Compressed air pushes the piston of a 30 ml glue cartridge. This part closes the cartridge's open end and lets the air in. Heights are from the top of the cartridge's flange.

1. Cartridge: bore 22.4 mm, flange 34 mm across.
2. Up to 7 bar, which lifts the part with 276 N. The cartridge is heated to 140 C.
3. An M4 thumb screw with a 4 mm tip presses down on the axis. The arm that carries it has its underside 13 mm up; the arm must not swing out while the screw is tight.
4. Air comes through an M5 elbow with a sealing ring and a 4 mm stud. Its tube rises 34.5 mm from the axis, 22.5 mm from the elbow's seat.
5. Pulled out by hand at each cartridge change.

Yearly requirement: 200 pieces.

I turn it from 6061-T6, so plug, lip and seal groove share one chucking and run true. The plug is 22.2 mm in diameter and goes 10 mm into the bore. A 19 x 2 mm O-ring sits in a groove of 19 mm diameter: 1.7 mm of space squeezes the 2 mm ring by 15 percent. FKM stands the heat.

Above the flange is a 26 mm head with a 31 mm lip, which gives fingers an edge to pull. The cap is bare aluminium in a cartridge at 140 C, and burns bare fingers. So it is pulled with heat-resistant gloves of contact heat level 2 to EN 407, which is tested at 250 C; level 1 is tested at only 100. A pair comes with each machine, and the manual says to wear them at each cartridge change. I ask the designer of the machine's cover for a label on its front, 80 x 40 mm, with the hot-surface and glove signs. Its lower edge is 150 mm up when the head is at its lowest: the thumb screw's knob reaches 40 mm up and rises 105 mm with the head, so a label right behind the cap would be hidden. The top is 10 mm up, so the arm passes 3 mm above it. A dimple, 5 mm wide and 1 mm deep, takes the thumb screw's tip. While the tip is in it, the arm can't swing.

The elbow's sealing ring needs a flat face. With the tube at 34.5 mm and a reach of 22.5, that flat is milled 12 mm from the axis. An M5 port there meets a 3 mm passage drilled up from below.

The model, in CadQuery:

```python
"""Air cap. Seals in the cartridge's mouth, and is pulled by its lip, hot, with gloves; air enters at the back, where the elbow seals on a flat, and leaves underneath.
The thumb screw stands in its dimple, which locks the arm. The top of the cartridge's flange is at z = 388."""

import cadquery as cq

THREAD = {3: (0.5, 2.5, 3.4, 6), 4: (0.7, 3.3, 4.5, 8), 5: (0.8, 4.2, 5.5, 9.5), 6: (1, 5, 6.6, 11), 8: (1.25, 6.8, 9, 14), 12: (1, 11, 12.5, 18)}
RING_Z = (335, 357)
SLEEVE_Z = dict(foot=320, collar=RING_Z[1] + 2, ceiling=369, deck=376, mouth=386)
BARREL_BORE = 22.4
BARREL_Z = (277, SLEEVE_Z["mouth"])
CAP_TOP = 398
CAP_PORT_Z = 392.5


def turned(profile, plane="XZ", origin=(0, 0, 0)):
    """Revolves corners (diameter, height) about the plane's vertical axis."""
    points = [(d / 2, h) for d, h in profile]
    return cq.Workplane(plane, origin=origin).polyline(points).close().revolve(360, (0, 0), (0, 1))


CAP = dict(head=26, lip=31, flat=12, plug=BARREL_BORE - 0.2, groove=19, width=2.65,  # O-ring 19 x 2
           tip=BARREL_Z[1] - 8, ring=BARREL_Z[1] - 3.5, seat=BARREL_Z[1] + 2, grip=CAP_TOP - 2, dimple=CAP_TOP - 1)
CAP_GROOVE, CAP_DIMPLE = (CAP["ring"] - CAP["width"] / 2, CAP["ring"] + CAP["width"] / 2), 5
CAP_SECTION = [(0, CAP["tip"]), (CAP["plug"] - 1.2, CAP["tip"]), (CAP["plug"], CAP["tip"] + 1),
               (CAP["plug"], CAP_GROOVE[0]), (CAP["groove"], CAP_GROOVE[0]), (CAP["groove"], CAP_GROOVE[1]),
               (CAP["plug"], CAP_GROOVE[1]), (CAP["plug"], CAP["seat"]), (CAP["head"], CAP["seat"]), (CAP["head"], CAP["grip"]), (CAP["lip"], CAP["grip"]),
               (CAP["lip"], CAP_TOP - 0.5), (CAP["lip"] - 1, CAP_TOP), (CAP_DIMPLE, CAP_TOP), (CAP_DIMPLE, CAP["dimple"]), (0, CAP["dimple"])]

flat = (
    cq.Workplane("XY")
    .box(2 * CAP["lip"], CAP["lip"] - CAP["flat"], CAP_TOP - CAP["seat"], centered=(True, False, False))
    .translate((0, CAP["flat"], CAP["seat"]))
)

# Blind holes end in the drill's point, 0.3 diameters deep
outlet_d = 3
outlet = turned([(0, CAP["tip"]), (outlet_d, CAP["tip"]), (outlet_d, CAP_PORT_Z), (0, CAP_PORT_Z + 0.3 * outlet_d)])

inlet_d, thread, thread_depth = THREAD[5][1], 5, 7
inlet = turned(
    [(0, CAP["flat"]), (thread, CAP["flat"]), (thread, CAP["flat"] - thread_depth),
     (inlet_d, CAP["flat"] - thread_depth), (inlet_d, -1), (0, -1 - 0.3 * inlet_d)],
    "XY", (0, 0, CAP_PORT_Z),
)

result = turned(CAP_SECTION).cut(flat).cut(outlet).cut(inlet)
```
